Behind a robot's tool face sits a force sensor. The tool flange hangs on it, so a narrow gap stays open all round between flange and housing, and water must not get in there.
- Gap: 1.4 mm between two flat, parallel faces.
- The flange has a Ø84 step inside the gap; flange and housing are both Ø89 outside.
- The sensor measures up to 100 N, and the seal may put no more than 25 N on it.
- Under load the gap changes by only a few hundredths of a millimetre; the faces do not turn against each other.
- The part must stay on the flange while the housing is fitted.
- IP54.
- 5,000 a year.

A rubber O-ring in this gap would press far too hard on the sensor. Soft foam seals at a low pressure, and since the faces do not slide, it will not wear.

I die-cut a flat ring from 2 mm self-adhesive closed-cell foam (open cells would let water through at so small a squeeze), 84 mm inside and 89 mm outside, so that it centres on the flange's step and ends flush with both parts. In the 1.4 mm gap it is squeezed by 0.6 mm, or 30%.

The ring's area is 679 mm². A foam that pushes back with 0.03 MPa at that squeeze loads the sensor with about 20 N, under the 25 N allowed. This force drifts only slowly, as the foam relaxes and as it warms or cools, so it can be zeroed out, each time before the sensor is to measure.

The adhesive side goes on the flange, and the housing then closes on the free side.

The model, in build123d:

```python
"""Tool seal."""

import math
from dataclasses import dataclass
from functools import cache
from build123d import *

@dataclass(frozen=True)
class Seam:
    """A screwed connection: a sleeve over a spigot, radial countersunk screws, and two rings over their heads."""
    name: str
    outer: float
    spigot: float
    stop: float  # the shoulder that the sleeve stops on
    length: float
    screw: int
    screw_length: int
    count: int

    seat = property(lambda s: s.outer - 2)
    head = property(lambda s: s.seat / 2 - 0.3)
    bore = property(lambda s: 2 * math.floor(s.head - s.screw_length))
    ring_bore = property(lambda s: round(s.seat / (1 + RING_STRETCH), 1))


SMALL_SEAM = Seam("Small", 89, 80, 83.5, 10, 3, 10, 8)
RING_STRETCH = 0.015
GASKET = 2


def broken(points):
    """A closed profile with its corners cut: a third number is a chamfer, or if negative a radius. Gives (r, z, radius of the arc that ends here)."""
    out = []
    for before, here, after in zip(points[-1:] + points[:-1], points, points[1:] + points[:1]):
        p, size = Vector(*here[:2]), here[2] if len(here) > 2 else 0
        if not size:
            out.append((p.X, p.Y, 0))
            continue
        back, on = (Vector(*before[:2]) - p).normalized(), (Vector(*after[:2]) - p).normalized()
        reach = size if size > 0 else -size / math.tan(math.radians(back.get_angle(on)) / 2)
        a, b = p + back * reach, p + on * reach
        out += [(a.X, a.Y, 0), (b.X, b.Y, 0 if size > 0 else math.copysign(size, back.cross(on).Z))]
    return out


def profile(points, plane=Plane.XZ):
    """The face that a revolve or an extrusion starts from."""
    corners = broken(list(points))
    with BuildSketch(plane) as sketch:
        with BuildLine():
            for a, b in zip(corners[-1:] + corners[:-1], corners):
                RadiusArc(a[:2], b[:2], b[2]) if b[2] else Line(a[:2], b[:2])
        make_face()
    return sketch.sketch


def ring(inner, outer, z0, z1, edge=0):
    return profile([(inner / 2, z0, edge if inner else 0), (outer / 2, z0, edge), (outer / 2, z1, edge), (inner / 2, z1, edge if inner else 0)])


TOOL_SEAL = 84


@cache
def make_tool_seal():
    """Soft foam, squeezed 30%: it puts only some 20 N on the sensor."""
    with BuildPart() as seal:
        revolve(ring(TOOL_SEAL, SMALL_SEAM.outer, 0, GASKET), Axis.Z)
    return seal.part


result = make_tool_seal()
```
